- Keeps room light and draughts out of a plate reader's warm chamber, where the drawer port meets the chamber wall.
- Datum: centre of the 116 x 30 mm drawer opening in the wall's flat outer face; x across, z up.
- The wall is 2 mm aluminium sheet. Above z 19.5 it rounds off into a roof, whose top is at z 23.5.
- Opposite it stands the port's plastic rim, 124 x 37 mm outside and 120 x 33 mm inside, centred at z 0.8. The two faces end up 2.7 mm apart.
- The port is pushed straight in after everything else, and comes out again for service.
- The drawer and its plate pass through at x ±50, z -13.5 to 8, and must not touch the seal.
- Up to 50 °C on the inside, 15 to 30 °C outside.
- 600 a year.

The seal must fill a 2.7 mm gap without pushing hard on a thin sheet wall, so I use soft black foam rather than solid rubber. Sheet 4 mm thick is squeezed by (4 - 2.7) / 4, about a third, which leaves some reserve if the port sits slightly out of square.

It is a plain frame, 128 x 40 mm, cut from sheet on a steel-rule die. Plain foam would drop off whenever the port is out, and could fall in the drawer's way, so I order the sheet with an acrylic adhesive on one face. This film is only about 0.1 mm thick, so it hardly changes the squeeze and isn't drawn. Before the port goes in, the liner is peeled off and the frame is stuck to the aluminium wall, round the opening. Its window matches the 116 x 30 mm opening, so no foam hangs in the drawer's way; the carrier keeps 1.5 mm below it and 8 mm at each side.

The frame is 6 mm wide at the sides and 5 mm above and below. The port's rim is only 2 mm wide but sits 0.8 mm high. Even so, at least 0.7 mm of foam remains on both sides of it all the way round.

CAD program (CadQuery, mm):

```python
"""Port gasket, drawn flat: y here is the brief's z (up), and the face at z = 0 has the adhesive and lies on the wall."""

import cadquery as cq

GASKET_T = 4
HOOD_MOUTH = (116, 30)
GASKET = (128, 40)

sheet = cq.Workplane("XY").box(*GASKET, GASKET_T, centered=(True, True, False)).edges("|Z").fillet(4)
window = cq.Workplane("XY").box(*HOOD_MOUTH, GASKET_T, centered=(True, True, False)).edges("|Z").fillet(2)

result = sheet.cut(window)
```
